Please design the lever that stops a plug-in relay shaking out of its socket. It's worked by thumb, with under 15 N, from −40 to +60 °C.

Take the pivot axis as datum, z up, x away from the relay. The pivots are two fixed pins, 2 mm across with flats 1.7 mm apart, at y ±8.5 to 10.7. The flats lie along a line that falls outward at 30°. At the pivots, the room on each side runs from y 8.9 to 10.3. The deck lies at z −2.3, and is open there from x −3.4 to 3.6. It ends at x 19.9, with free room beyond.

Between the pivots stands a tower from x −2 to 8.5. Its half-width is 8.7 mm at its top, z 18.4, and 0.5° a side wider below. The relay's top is at z 32.7 to 34.2, and its near edge at x −3.8. The lever must swing right over the tower to free the relay, and stay where it's left.

It also carries a marker plate, 17.8 x 4.35 x 0.7 mm, facing up. A barb under the plate, 4.3 mm wide and 0.35 mm deep, catches 1 mm from its rear edge. Yearly need: 300,000.

The lever has to snap, bend and hinge in one piece, so it's moulded in unfilled PA6.

Two legs about 1.15 mm thick straddle the tower and meet in a crossbar above it, which holds the marker in a grooved tray. From the bar a neck 1.5 mm thick and 4.2 mm wide curves toward the relay and ends in a grip 13.4 mm wide. Two ramped noses under the grip bear about 3 mm in from the relay's edge. The neck bends to take up the 1.5 mm spread in relay height.

A click inside each leg reaches in to y 8.2, about 0.5 mm past the tower's side, and snaps round its corner to keep the lever shut. Lower down, a pad at y 8.55 rubs on the tower and holds the lever where it's left.

Each hub is a hook with a 2.15 mm bore. Its 1.5 mm mouth is angled to meet the pin's flats only when the lever lies flat, outward. With the lever shut, it faces the full 2 mm.

CAD program (CadQuery, mm):

```python
"""Lever. Its origin is on the pivot axis, with z along the legs; when it is shut, they lean 3.5 degrees outward from upright."""

from math import radians, tan
import cadquery as cq

DRAFT = 0.5
SLOPE = tan(radians(DRAFT))
PLAY = 0.15  # play on each side of the tag, and across the pivot's diameter
WIDTH = 23
PIVOT_D = 2
HUB_R, HUB_MOUTH, MOUTH_LEAN = 2.9, 1.5, 30  # each hub is a hook under its pin, open away from the load
LEG_Y, BAR, BAR_FRONT = (9.05, 10.2), (20.5, 22.5), 3
LEG = [(-HUB_R, 0), (1.4, 0), (1.3, 4), (-0.1, BAR[0] - 0.1), (BAR_FRONT, BAR[0]), (BAR_FRONT, BAR[1] - 0.1), (-HUB_R, BAR[1])]
JAW = [(0, 0), (HUB_R, 0), (HUB_R, 2.6), (1.5, 2.6)]
LEG_SLIT = [(-0.9, 1.9), (1, 1.9), (1.8, 4), (0.2, 3.8), (0.2, 5), (-0.9, 5)]
CLICK, CLICK_Z = [(-2.3, 9.1), (-3.2, 8.2), (-3.5, 8.2), (-4.3, 9), (-HUB_R, LEG_Y[1])], (12.5, 15)  # it snaps round the tower's corner and keeps the lever shut
PAD, PAD_Z = [(1, 9.1), (0.3, 8.6), (-HUB_R, 8.55), (-HUB_R, 9.1)], (5.6, 6.8)  # it rubs on the tower, so the lever stays where it is left
NECK_T, NECK_R, NECK_HALF = 1.5, 0.8, 2.1
NECK = [(NECK_T / 2 - HUB_R, BAR[0]), (NECK_T / 2 - HUB_R, 25), (-2, 27.9), (-5.3, 29.1), (-5.55, 33.7)]
GRIP = [(-8.2, 33.1), (-5.8, 33.1), (-4.2, 33.8), (-4.2, 34.5), (-8.2, 33.9)]
NOSE, NOSE_Y = [GRIP[-1], (-11.3, 33.2), (-11.3, 32.6), (-9.2, 32), (-8.8, 32), (-7.2, 33.1), GRIP[1]], (2.6, 4.2)
GRIP_HALF, EYES_HALF, GABLE_TOP, EYES_FOOT = 6.7, 6, 24.1, (30.6, 31.2)
EYE, EYE_AT = (2.9, 1.4), (3.8, 32.4)
TRAY_Z, TRAY_BACK, TRAY_LIP = 21.2, NECK_T - HUB_R, 0.6
TAG_T, TAG_HALF, TAG_TAB, TAG_BARB = 0.7, 8.9, 4.6, (1, 0.35)


def box(x0, x1, y0, y1):
    """The corners of a rectangle."""
    return [(x0, y0), (x1, y0), (x1, y1), (x0, y1)]


def both_sides(half):
    """An outline from its half at +x."""
    return half + [(-x, y) for x, y in reversed(half)]


def drafted(outline, root, tip):
    """A rib or a core with draft along X: it has this outline at the depth tip, and widens toward root."""
    depth = abs(tip - root)
    prism = (
        cq.Workplane("YZ")
        .polyline(outline).close()
        .offset2D(depth * SLOPE, "intersection")
        .extrude(depth, taper=DRAFT)
    )
    if tip < root:
        prism = prism.mirror("YZ")
    return prism.translate((root, 0, 0))


def folded(path, thickness, radius):
    """The section of a strip that is bent along this middle line."""
    middle = [cq.Vector(x, y) for x, y in path]
    section = cq.Workplane("XZ").moveTo(*path[0])
    # Up one side of the strip and back down the other
    for points in (middle, middle[::-1]):
        along = [(b - a).normalized() for a, b in zip(points, points[1:])]
        side = [cq.Vector(d.y, -d.x) * (thickness / 2) for d in along]
        start = points[0] + side[0]
        section = section.lineTo(start.x, start.y)
        for i, corner in enumerate(points[1:-1]):
            reach = (radius + thickness / 2) * tan(along[i].getAngle(along[i + 1]) / 2)
            start = corner - along[i] * reach + side[i]
            end = corner + along[i + 1] * reach + side[i + 1]
            section = section.lineTo(start.x, start.y).tangentArcPoint((end.x, end.y), relative=False)
        end = points[-1] + side[-1]
        section = section.lineTo(end.x, end.y)
    return section.close()


foot, head = -2 * HUB_R, GRIP[1][1]
front = [(LEG_Y[0], BAR[0]), (LEG_Y[0], foot), (LEG_Y[1], foot), (LEG_Y[1], BAR[1]), (NECK_HALF, GABLE_TOP), (NECK_HALF, EYES_FOOT[0]),
         (EYES_HALF, EYES_FOOT[1]), (EYES_HALF, head - 0.1), (GRIP_HALF, head), (GRIP_HALF, head + 2)]
groove, under_lip = TAG_HALF + PLAY, TRAY_Z + TAG_T + 0.1
tray = [(groove, TRAY_Z), (groove, under_lip), (groove - TRAY_LIP, under_lip), (groove - TRAY_LIP, BAR[1] + 1)]

# From the side: hooked hub, leg, crossbar, sprung neck and grip
lever = cq.Workplane("XZ").circle(HUB_R).extrude(WIDTH, both=True)
for outline in (JAW, LEG, GRIP):
    lever = lever.union(cq.Workplane("XZ").polyline(outline).close().extrude(WIDTH, both=True))
lever = lever.union(folded(NECK, NECK_T, NECK_R).extrude(WIDTH, both=True))
slit = cq.Workplane("XZ").polyline(LEG_SLIT).close().extrude(WIDTH + 1, both=True)
pivot = cq.Workplane("XZ").circle((PIVOT_D + PLAY) / 2).extrude(WIDTH + 1, both=True)
mouth = (
    cq.Workplane("XZ")
    .transformed(rotate=(0, 0, -MOUTH_LEAN))
    .rect(HUB_MOUTH, 2 * HUB_R, centered=(True, False))
    .extrude(WIDTH + 1, both=True)
)
lever = lever.cut(slit).cut(pivot).cut(mouth)
lever = lever.intersect(drafted(both_sides(front), GRIP[0][0] - 1, BAR_FRONT + 0.1))

# Tray for the tag, notch for its barb, and the eyes in the head
lever = lever.cut(drafted(both_sides(tray), BAR_FRONT + 1, TRAY_BACK))
notch_plane = cq.Workplane("YZ").workplane(offset=TRAY_BACK + TAG_BARB[0] + PLAY)
notch = (
    cq.Workplane(notch_plane.plane)
    .polyline(box(-TAG_TAB / 2, TAG_TAB / 2, BAR[0] - 0.3, TRAY_Z)).close()
    .extrude(-BAR[0])
)
eyes = (
    cq.Workplane(notch_plane.plane)
    .pushPoints([EYE_AT, (-EYE_AT[0], EYE_AT[1])])
    .rect(*EYE)
    .extrude(-BAR[0])
    .edges("|X").fillet(0.4)
)
lever = lever.cut(notch).cut(eyes)

# Click and pad inside each leg
for outline, (low, high) in ((CLICK, CLICK_Z), (PAD, PAD_Z)):
    rib = cq.Workplane("XY").workplane(offset=low).polyline(outline).close().extrude(high - low)
    lever = lever.union(rib).union(rib.mirror("XZ"))

# A ramped nose behind each eye bears 2.7 in from the relay's edge
nose = cq.Workplane("XZ").workplane(offset=NOSE_Y[0]).polyline(NOSE).close().extrude(NOSE_Y[1] - NOSE_Y[0])
lever = lever.union(nose).union(nose.mirror("XZ"))

result = lever
```
